- Last gear of a servo. It carries the output shaft and turns in two ball bearings. 100,000 a year.
- Datum: lower face, wheel axis.
- Driving pinion: 11 teeth, module 0.5, 20°, shift +0.4, at 11.0 centres, toothed from 1.5 to 6.0. Force 273 N, torque 2.25 N·m.
- On the pinion's axis a wheel Ø14.48 turns from 6.0 to 8.0.
- Lower bearing 6 × 12 × 3, on a fixed post, from 0 to 3. Its outer ring has a bore of 10.2.
- Upper bearing 8 × 12 × 2.5, from 8.7. Its inner ring is Ø9.1 outside.
- O-ring 7 × 1 above 11.4; fixed ceiling at 12.95.
- Shaft: brass, 25 teeth, Ø5.7 seat, entering from above. A horn screw pulls it upward.
- Up to 0.8 a fixed key stands 7.45 from the axis. The housing wall is 8.8 away.

The pinion and centres give 33 teeth. Shifted inward, the tip is Ø17.1 and leaves 0.25 to the wall. The teeth are 4.1 wide and start at 1.4. Below them a plain skirt Ø14.4 passes the key with 0.25.

The lower bearing is pressed inside the rim, almost under the tooth load. That saves height and leaves 1.4 of steel under the tooth roots. A relief Ø10.2 behind it keeps the inner ring free.

Above the teeth a Ø7 neck lets the neighbouring wheel turn with 0.26 to spare. Then come a shoulder Ø8.8, which touches only the inner ring, the bearing's journal and a Ø7 land for the O-ring.

The shaft's hole has 25 teeth to carry the torque. A 90° countersink Ø6.5 underneath takes its riveted foot, so the horn screw can't pull it out.

The material is 16MnCr5: turned, broached, hobbed and case-hardened. Bearing seat, journal and seal land are ground afterwards.

The model, in build123d:

```python
"""Output wheel."""

import math
from collections import namedtuple
from build123d import *

lead_in = 0.3
pressure_angle, shift = 20, 0.4
backlash = 0.015
Gear = namedtuple("Gear", "module teeth shift backlash addendum", defaults=(backlash, 1))
output_wheel = Gear(0.5, 33, -shift)


def tip_d(gear):
    return gear.module * (gear.teeth + 2 * gear.addendum + 2 * gear.shift)


def root_d(gear):
    return gear.module * (gear.teeth - 2.5 + 2 * gear.shift)


seat_press = 0.02
gear_chamfer = 0.1
sink_angle = 120
spline_teeth = 25
spline_d = 5.9
spline_root_d = 5.3
spline_land, spline_root_gap = 0.15, 0.1  # pointed teeth, which enter a horn's serrations of 60 to 90 degrees
Bearing = namedtuple("Bearing", "bore d width inner_d outer_bore")
lower_bearing, upper_bearing = Bearing(6, 12, 3, 7.8, 10.2), Bearing(8, 12, 2.5, 9.1, 10.9)
bearing_press = 0.006
bearing_relief = 0.4
skirt_z, skirt_d, skirt_h, output_face = 3, 14.4, 1.4, 4.1
hub_d, shoulder_d, shoulder_z, journal_z, journal_top, hub_top, output_seat_d = 7, 8.8, 11.3, 11.7, 14.4, 15.7, 5.7
stake_d = 6.5
stake_angle = 90
slot_sink_d = 3.5
shaft_z = skirt_z + lower_bearing.width + bearing_relief


def polar(r, angle):
    return r * math.cos(angle), r * math.sin(angle)


def half_tooth(gear, r):
    """Half the angle that an involute tooth spans at radius r."""
    a = math.radians(pressure_angle)
    b = math.acos(min(gear.module * gear.teeth / 2 * math.cos(a) / r, 1))
    at_pitch = (math.pi / 2 + 2 * gear.shift * math.tan(a) - gear.backlash / gear.module) / gear.teeth
    return at_pitch + (math.tan(a) - a) - (math.tan(b) - b)


def flank_radii(gear, outer, count):
    """Radii along a flank, from the root fillet outward."""
    foot = root_d(gear) / 2 + 0.22 * gear.module
    return [foot + (outer - foot) * k / (count - 1) for k in range(count)]


def tooth_gaps(gear):
    """All the gaps of a gear; a tooth stands on +x."""
    pitch, radii = 2 * math.pi / gear.teeth, flank_radii(gear, tip_d(gear) / 2 + 0.02, 7)
    near = [polar(r, half_tooth(gear, r)) for r in radii]
    far = [polar(r, pitch - half_tooth(gear, r)) for r in radii]
    with BuildSketch() as gap:
        with BuildLine():
            Spline(near)
            Polyline(near[-1], polar(radii[-1] + gear.module, pitch / 2), far[-1])
            Spline(far[::-1])
            ThreePointArc(far[0], polar(root_d(gear) / 2, pitch / 2), near[0])
        make_face()
    with BuildSketch() as gaps:
        with PolarLocations(0, gear.teeth):
            add(gap.sketch)
    return gaps.sketch


def spline_outline(d, side_play=0.0):
    """The 25 straight-flanked teeth of the spline, out to the diameter d."""
    pitch = 2 * math.pi / spline_teeth
    foot = pitch * spline_root_d / 2 - spline_root_gap
    tip = foot + (spline_land - foot) * (d - spline_root_d) / (spline_d - spline_root_d)
    flank = [(spline_root_d / 2 + side_play, (foot + side_play) / spline_root_d), (d / 2, (tip + 2 * side_play) / d)]
    tooth = [(r, -a) for r, a in flank] + flank[::-1]
    return [polar(r, k * pitch + a) for k in range(spline_teeth) for r, a in tooth]


output_seat_outline = spline_outline(output_seat_d - seat_press, 0.01)


def half_section(points):
    """A turned piece's half section from (diameter, z) points."""
    with BuildSketch(Plane.XZ) as section:
        Polygon(*[(d / 2, z) for d, z in points], align=None)
    return section.sketch


def band(d, z0, z1, low=gear_chamfer, high=gear_chamfer):
    """(diameter, z) points of one outside diameter with its chamfers; negative chamfers open a bore's mouth."""
    start = [(d - 2 * low, z0), (d, z0 + abs(low))] if low else [(d, z0)]
    end = [(d, z1 - abs(high)), (d - 2 * high, z1)] if high else [(d, z1)]
    return start + end


def sink_depth(mouth_d, d, angle=sink_angle):
    """How far a countersink runs in before it has narrowed to the diameter d."""
    return (mouth_d - d) / 2 / math.tan(math.radians(angle / 2))


output_hub_outline = [(d, z - skirt_z) for d, z in band(shoulder_d, shoulder_z, journal_z, 0, 0)
                      + band(upper_bearing.bore + bearing_press, journal_z, journal_top, 0, lead_in) + band(hub_d, journal_top, hub_top, 0, lead_in)]
output_wheel_outline = (band(skirt_d, 0, skirt_h, high=0) + band(tip_d(output_wheel), skirt_h, skirt_h + output_face)
                        + band(hub_d, skirt_h + output_face, shoulder_z - skirt_z, 0, 0) + output_hub_outline)
output_wheel_recess = (band(lower_bearing.d - bearing_press, 0, lower_bearing.width, -lead_in, 0)
                       + band(lower_bearing.outer_bore, lower_bearing.width, lower_bearing.width + bearing_relief, 0, 0))
stake_cone = [(stake_d, 0), (slot_sink_d, sink_depth(stake_d, slot_sink_d, stake_angle))]


def wheel_part(gear, outline, hole, mouth_d, entry, recess=()):
    """The toothed hole is countersunk to mouth_d at the end from which its pinion or shaft enters, "+Z" or "-Z"."""
    height = outline[-1][1]
    inside = [(0, recess[-1][1]), *recess[::-1]] if recess else [(0, 0)]
    face, inward = (height, -1) if entry == "+Z" else (0, 1)
    with BuildPart() as wheel:
        revolve(half_section([*inside, *outline, (0, height)]), Axis.Z)
        revolve(half_section([(0, face), (mouth_d, face), (0, face + inward * sink_depth(mouth_d, 0))]), Axis.Z, mode=Mode.SUBTRACT)
        extrude(tooth_gaps(gear), height, mode=Mode.SUBTRACT)
        with BuildSketch():
            Polygon(*hole, align=None)
        extrude(amount=height, mode=Mode.SUBTRACT)
    return wheel.part


recess = output_wheel_recess + [(d, shaft_z - skirt_z + z) for d, z in stake_cone]

result = wheel_part(output_wheel, output_wheel_outline, output_seat_outline, output_seat_d, "+Z", recess)
```
